Each high-voltage lead winds on a spring reel beside a terminal post. Design the piece that carries the reel on the post and guides the lead; 600 a year.

- **Post:** a flat face with an M5 bolt square to it. Nut and bolt end stand 8 mm beyond whatever they clamp.
- **Reel:** 52 mm in diameter, its axis square to the bolt's. Its fixed arbor ends in a shoulder and an M4 thread. The reel's back runs 0.3 mm in front of the shoulder, and the lead leaves 10 mm in front of it, level with the bolt.
- **Lead:** 1.6 mm thick, wound at a radius of 22 mm. Its 7 mm end fitting must not pass the guide.

The piece stands at 30 kV and feeds up to 4 A to the reel. Someone may tug the lead with 30 N in any direction.

One folded strip does all three jobs: an ear for the bolt, a back for the arbor, and a second ear as the lead's eye. It is brass, since it carries the current, laser cut from 3 mm sheet and tumbled to take off the edges.

The ears' outer faces are 76 mm apart, and the arbor's hole is 40 from the post. The reel then begins 14 mm from the post, clear of the bolt's end at 3 + 8 = 11. Both ear holes lie 10 mm in front of the back, level with the lead.

The eye is 4 mm, which passes the lead and stops its fitting. It is countersunk outside, so there the lead bends over a slope and not a sharp edge. Inside, the lead comes off the reel at a radius of 22 mm, with the eye only 33 mm from the arbor, so it bends by some 40° as it enters the hole and would chafe on a square edge. The eye is therefore countersunk inside too, to 6.5 mm at 90° and ahead of folding: the slope falls away at 45°, which leaves the lead only a blunt edge to bend over. Between the two slopes 0.5 mm of plain hole is left.

A 30 N tug at the eye bends the 14 × 3 strip with 30 × 73 / 21 = 104 MPa. The bends have a radius of one thickness, and the holes stay clear of them.

The part in OpenSCAD (millimetres):

```openscad
// Reel bracket. A strip with an ear for the bolt and an eye for the lead; the bolt's axis is y.

$fn = 96;

CLEAR = [[2, 2.4], [3, 3.4], [4, 4.5], [5, 5.5], [6, 6.6], [8, 9], [10, 11]];

REEL_L = 76;
REEL_Y = 40;
STRAP_T = 3;
REEL_BACK = -10;

z = REEL_BACK - STRAP_T;
bend = 2 * STRAP_T;

width = 14;
top = 7;
corner = 6;
eye_d = 4;
eye_csk_d = 6.5;
eps = 0.01;

// side view, x along the strip and y up, with both lower corners rounded
module trough(start, end, bottom, top, r) {
    hull() {
        for (y = [start + r, end - r])
            translate([y, bottom + r]) circle(r);
        translate([start, top - 1]) square([end - start, 1]);
    }
}

module strap() {
    rotate([90, 0, 90])
        linear_extrude(width + 2 * eps, center = true)
            difference() {
                trough(0, REEL_L, z, top + eps, bend);
                trough(STRAP_T, REEL_L - STRAP_T, REEL_BACK, top + 2 * eps, bend - STRAP_T);
            }
}

// end view, with both upper corners rounded
module outline() {
    translate([0, REEL_L + eps, 0])
        rotate([90, 0, 0])
            linear_extrude(REEL_L + 2 * eps)
                hull() {
                    for (x = [-1, 1])
                        translate([x * (width / 2 - corner), top - corner]) circle(corner);
                    translate([-width / 2, z - eps]) square([width, 1]);
                }
}

// goes up from z = 0 through the strap
module hole(d) {
    translate([0, 0, -eps]) cylinder(h = STRAP_T + 2 * eps, d = d);
}

// 90 degree countersink, widest at z = 0 and narrowing upwards
module countersink(d) {
    translate([0, 0, -eps]) cylinder(h = d / 2 + eps, r1 = d / 2 + eps, r2 = 0);
}

difference() {
    intersection() {
        strap();
        outline();
    }

    rotate([-90, 0, 0]) hole(lookup(5, CLEAR));

    translate([0, REEL_L, 0]) rotate([90, 0, 0]) {
        hole(eye_d);
        countersink(eye_csk_d);
    }

    // the eye's inner side, where the lead comes in aslant from the reel; countersunk before folding
    translate([0, REEL_L - STRAP_T, 0]) rotate([-90, 0, 0]) countersink(eye_csk_d);

    translate([0, REEL_Y, z]) hole(lookup(4, CLEAR));
}
```
